When a port takes a pod's door away, it finds it with two of these pins and holds it with a suction cup round each. Four a machine, 160 a year. Zero is the front face of the port's door plate; positive is toward the pod.

- The plate is 10 thick with a 7 mm hole.
- The pod's door stops at +4. Its socket takes a 9 mm pin, and we want at least 10 mm of engagement. It may arrive slightly off centre.
- The cup's rubber web is 2 thick, fits a 9 mm stem and has a flat seat 22 across. It must be clamped airtight against the plate.
- Vacuum comes from behind, through a fitting with a female M6 thread 8 deep that bears on the plate's back. It must reach the space inside the cup.

Side load is the pod door's weight, about 10 N. Cleanroom.

Locating, clamping the cup and carrying vacuum all share one axis, so I make this a single turned piece in 303, which machines cleanly and needs no coating.

The nose is 9 mm and runs to +16, which gives 12 of engagement. Its last 3 mm taper to 6, to find an off-centre socket.

A 9 mm step seats on the plate at zero. The flange above it, 16 across, starts at 1.6, so it squeezes the 2 mm web by a fifth however hard the pin is tightened. It ends at 3.6 and clears the pod's door by 0.4. Two flats, 13 across, take a spanner.

A 6.98 shank centres the pin in the plate, and an M6 thread behind lets the fitting serve as its nut. A 2.5 bore runs right through for the vacuum. At the thread's relief, 4.6 across, the wall is only about 1 mm, so the fitting must be tightened gently.

CAD program (OpenSCAD, mm):

```openscad
// Door pin. Hollow, for the cup's vacuum. It seats on the door at z = 0, where its flange squeezes the cup by a fifth; the fitting is its nut.

$fn = 96;
eps = 0.01;

CUP_SQUEEZED = 1.6;
DOOR_PIN_SHANK = 7;

shank = DOOR_PIN_SHANK - 0.02;
flange = [CUP_SQUEEZED, CUP_SQUEEZED + 2];
chamfer = 0.8;

// A body round z from corners [diameter, z].
module turned(profile) {
    rotate_extrude()
        polygon([for (c = profile) [c[0] / 2, c[1]]]);
}

// Two spanner flats, looking along x.
module flats(across_flats, span) {
    for (side = [-1, 1])
        translate([side * across_flats * 5 / 4, 0, (span[0] + span[1]) / 2])
            cube([across_flats * 3 / 2, across_flats * 4, span[1] - span[0] + 2 * eps], center = true);
}

difference() {
    turned([
        [2.5, -17], [6 - 2 * chamfer, -17], [6, -17 + chamfer], [6, -9],
        [4.6, -9], [4.6, -7], [shank, -7], [shank, 0],
        [9, 0], [9, flange[0]], [16, flange[0]], [16, flange[1]],
        [9, flange[1]], [9, 13], [6, 16], [2.5, 16]
    ]);
    flats(13, flange);
}
```
